- Sits over a pressure sensor in a small quadcopter: it must pass slow changes of air pressure but damp gusts from the rotors, and press the circuit board gently onto its rests.
- Below: the sensor, 2.5 × 2 mm on top.
- Above: a flat ring, 4.4 mm across with a 2.2 mm air hole, 1.75 mm over the sensor and on the same axis.
- It must stay on the ring while that is turned over and lowered into place by hand.
- A second pad does the pressing only, over another chip.
- 200,000 a year.

Open-cell foam lets pressure through slowly and springs back, which covers both jobs. I cut it from self-adhesive strip with a steel-rule die; the sticky side goes on the ring and the dry side on the sensor. The adhesive can close the air hole; air then reaches the sensor through the pad's four sides, which stay open.

The pad is 4 × 4 mm. That covers the sensor with at least 0.75 mm to spare on each side, and leaves 0.9 mm of land round the air hole. It is 2.5 mm thick when free, so the 1.75 mm gap squeezes it by 0.75 mm, or 30 %. The corners have a 1 mm radius. One size serves both places, so there is nothing to mix up.

The part in CadQuery (millimetres):

```python
"""Foam pad."""

import cadquery as cq

WALL = 1
PAD = (4, 4, 2.5)  # free size

pad = cq.Workplane("XY").box(*PAD, centered=(True, True, False)).edges("|Z").fillet(WALL)

result = pad
```
